Between two ribs of a port wing, 269 mm apart, the 1 mm ASA skins need support, or they buckle when the wing bends.

Datum: leading edge at the inboard rib; measures run outboard, aft and up from the chord line.

- Section inboard: chord 193.4 mm, 19.1 above and 10.6 below the chord line. Outboard: chord 171.0, 16.9 and 9.4, leading edge 31.6 further aft.
- The skins meet at the leading edge, and their seam needs backing.
- A 16 mm spar runs from 80.7 aft inboard to 91.5 outboard, 3.8 up. The core must slide on it.
- Leads pass 15 mm behind the spar.
- An aileron's spar closes the wing behind, from 131 aft inboard to 146 outboard.
- A servo's frame fills the room from 129 to 208 outboard and 100 to 138 aft.
- Lift here at 3.8 g: 46 N.
- 50 a year.

The core is a light frame of webs, printed in PA12 because every edge follows the wing's taper.

Webs 0.8 mm thick run along the span, 41 and 10 mm ahead of the spar's line and 21 mm behind it. Each carries the skins on lands 2.4 mm wide. The 28.6 mm strips between them buckle at about 9 MPa, with 2 GPa for ASA. The third web stops at a cross wall 110 mm out, since the servo's frame needs the room beyond; the skin there has a free strip of some 62 mm, which buckles at about 2 MPa if it is taken as flat. At 3.8 g some 64 N of lift acts about 200 mm beyond that wall, and bends the wing there with 13 N m. The carbon spar takes about two thirds of it, and the upper skin sees about 1.8 MPa. Only the skin's curve adds a margin worth the name, so load a wing to 3.8 g and look for ripples there before a batch is made.

That cross wall and the two end walls are 1.6 mm thick, with lands 6 mm wide, and keep the webs upright. A strip round the nose, which ends 10 mm behind the leading edge, backs the skins' seam.

Holes of about 10 to 18 mm lighten the webs and leave some 4.5 mm at top and bottom. The spar's holes are 16.6 mm wide, for sliding, with an 8 mm hole behind for the leads.

The part in CadQuery (millimetres):

```python
"""Port outer core. x runs outboard from the aircraft's middle, y aft from the leading edge at the wing's root, z up from the chord line; the brief's datum lies at x = 704.5, y = 65.8."""

import math
import cadquery as cq

SKIN = 1.0
BOND, PLAY, SEAM = 0.15, 0.3, 0.7  # a bond line; round what slides in a sintered hole; the gap round a hatch or control surface
PLY = 3
ROOT_X, TIP_X = 145, 1225
ROOT_CHORD, TIP_CHORD, TIP_SETBACK = 240, 150, 127
WING_THICK, WING_CAMBER = 0.15, 0.022  # of the chord
SPAR_D = 16
SPAR_Y = 124
SPAR_Z = 3.8
SPAR_SWEEP = 2.3
SPAR_PLAY = 2 * PLAY  # the tubes are bonded in root rib and hardpoint only; cores and other ribs slide on them, so that the skins grow and shrink freely
RIB_X = dict(C=703, E=975)
FORMER_X = 815
CORE_WALL, CORE_CAP, CORE_HOOP, CORE_NOSE, CORE_PITCH, CORE_RIM = 0.8, 2.4, 6, 10, 27, 4.5  # webs, the lands bonded along and across, the nose's lap, holes and what they leave
OUTER_WEBS = {-41: 975, -10: 975, 21: 815}  # from the spar aft, and the x at which each ends
CONDUIT_D, CONDUIT_SETBACK, CONDUIT_Z = 8, 15, 5.5
AILERON_X, AILERON_Y, AILERON_Z, AILERON_SWEEP, AILERON_L = 900, 221.5, 2, 3.1, 374


def spar_y(x):
    return SPAR_Y + (x - ROOT_X) * math.tan(math.radians(SPAR_SWEEP))


def thickness(share):
    """Half the thickness of a NACA four-digit section of thickness 1, at that share of its chord."""
    return 5 * (0.2969 * share ** 0.5 - 0.126 * share - 0.3516 * share ** 2 + 0.2843 * share ** 3 - 0.1036 * share ** 4)


def foil_half(le, te, high, edge, inset, least=0.3):
    """Points (y, z) on one face of a section, from its nose to its trailing edge, which is twice edge thick. Inset under the surface, it ends where least is left."""
    spot = lambda s: cq.Vector(le + (te - le) * s, 2 * abs(high) * thickness(s) + edge * s)
    end = max(s / 400 for s in range(200, 401) if spot(s / 400).y >= inset + least)
    start, out = max(inset - SKIN, 0) / (te - le), []
    for k in range(15):
        s = k and start + (end - start) * (k / 14) ** 2
        along = (spot(s + 1e-4) - spot(s)).normalized() if k else cq.Vector(0, 1)
        p = spot(s) + cq.Vector(along.y, -along.x) * inset
        out.append((p.x, math.copysign(max(p.y, 0.08 * min(k, 1)), high)))
    return out


def wing_at(x):
    """Leading edge, trailing edge, and thickness above and below the chord."""
    share = (x - ROOT_X) / (TIP_X - ROOT_X)
    le, chord = TIP_SETBACK * share, ROOT_CHORD + (TIP_CHORD - ROOT_CHORD) * share
    return le, le + chord, chord * (WING_THICK / 2 + WING_CAMBER), chord * (WING_THICK / 2 - WING_CAMBER)


def foil(x, inset):
    """A section's outline: one curve round its nose, and its trailing edge."""
    le, te, above, below = wing_at(x)
    outline = foil_half(le, te, above, SKIN, inset)[::-1] + foil_half(le, te, -below, SKIN, inset)[1:]
    points = [cq.Vector(x, y, z) for y, z in outline]
    return cq.Wire.assembleEdges([
        cq.Edge.makeSpline(points, parameters=list(range(len(points)))),
        cq.Edge.makeLine(points[-1], points[0]),
    ])


def wing_z(x, y, side):
    """Height of the wing's upper (side 1) or lower face."""
    le, te, above, below = wing_at(x)
    share = (y - le) / (te - le)
    return side * (2 * (above if side > 0 else below) * thickness(share) + SKIN * share)


def wing_body(x0, x1, inset):
    return cq.Workplane(obj=cq.Solid.makeLoft([foil(x, inset) for x in (x0, x1)], True))


NOTCH_L = AILERON_L + 2 * SEAM
HINGE_SPAR_Y = -14


def wing_depth(x, y):
    return wing_z(x, y, 1) - wing_z(x, y, -1)


def wing_middle(x, y):
    return (wing_z(x, y, 1) + wing_z(x, y, -1)) / 2


def spar_holes(x):
    """For the tubes and leads that pass a rib or former: y, z and diameter."""
    return [(spar_y(x), SPAR_Z, SPAR_D + SPAR_PLAY), (spar_y(x) + CONDUIT_SETBACK, CONDUIT_Z, CONDUIT_D)]


def web_holes(x0, x1):
    """The x of each hole in a web, between a rib and a former."""
    count = round((x1 - x0) / CORE_PITCH)
    return [x0 + (x1 - x0) * (k + 0.5) / count for k in range(count)]


def nose(x):
    return wing_at(x)[0] + CORE_NOSE


def slab(x0, end, aft, wide):
    """An upright strip along a web."""
    corners = [(x, spar_y(x) + aft + way * wide / 2) for x, way in ((x0 - 2, -1), (end, -1), (end, 1), (x0 - 2, 1))]
    return cq.Workplane("XY").polyline(corners).close().extrude(30, both=True)


def outer_core():
    """Webs along the span, a former across its middle and at each end, and a nose strip. The outer ones space the ribs that they lie between."""
    x0, x1 = RIB_X["C"] + PLY / 2 + BOND, RIB_X["E"] - PLY / 2 - BOND
    former, inset = FORMER_X, SKIN + BOND

    room = wing_body(x0 + 2 * CORE_WALL, x1 - 2 * CORE_WALL, inset + CORE_WALL)
    for aft, end in OUTER_WEBS.items():
        room = room.cut(slab(x0, end, aft, CORE_WALL))
    room = room.cut(cq.Workplane(origin=(former, 150, 0)).box(2 * CORE_WALL, 300, 60))

    part = wing_body(x0, x1, inset).cut(room)

    # where the skins lie free
    for a, b in ((x0 + CORE_HOOP, former - CORE_HOOP / 2), (former + CORE_HOOP / 2, x1 - CORE_HOOP)):
        bay = (
            cq.Workplane("XY")
            .polyline([(a, nose(a)), (b, nose(b)), (b, 300), (a, 300)])
            .close()
            .extrude(29, both=True)
        )
        for aft, end in OUTER_WEBS.items():
            bay = bay.cut(slab(x0, end, aft, CORE_CAP))
        part = part.cut(bay)

    notch = (
        cq.Workplane("XY")
        .moveTo(-200, HINGE_SPAR_Y - BOND)
        .rect(200 + NOTCH_L / 2 + SEAM, 90 - HINGE_SPAR_Y + BOND, centered=False)
        .extrude(30, both=True)
        .rotate((0, 0, 0), (0, 0, 1), AILERON_SWEEP)
        .translate((AILERON_X, AILERON_Y, AILERON_Z))
    )
    part = part.cut(notch)

    for x in web_holes(x0, former) + web_holes(former, x1):
        for aft, end in OUTER_WEBS.items():
            y = spar_y(x) + aft
            d = min(round(wing_depth(x, y) - 2 * (inset + CORE_RIM)), CORE_PITCH - 6)
            if x < end and d > 5:
                part = part.cut(cq.Workplane("XZ", origin=(x, y, wing_middle(x, y))).circle(d / 2).extrude(1, both=True))

    for x in (x0, former, x1):
        for y, z, d in spar_holes(x):
            part = part.cut(cq.Workplane("YZ", origin=(x, y, z)).circle(d / 2).extrude(CORE_HOOP / 2, both=True))
        edges = [nose(x)] + [spar_y(x) + aft for aft, end in OUTER_WEBS.items() if end >= x]
        for a, b in zip(edges, edges[1:]):  # a window in each other cell between the webs that is wide enough
            top, bottom = (min(side * wing_z(x, y, side) for y in (a + 2, b - 2)) - inset - 2 for side in (1, -1))
            if b - a - 2 > top + bottom > 5.5 and not any(a < y < b for y, _, _ in spar_holes(x)):
                window = (
                    cq.Workplane(origin=(x, (a + b) / 2, (top - bottom) / 2))
                    .box(CORE_HOOP, b - a - 2, top + bottom)
                    .edges("|X")
                    .fillet(2.5)
                )
                part = part.cut(window)
    return part


result = outer_core()
```
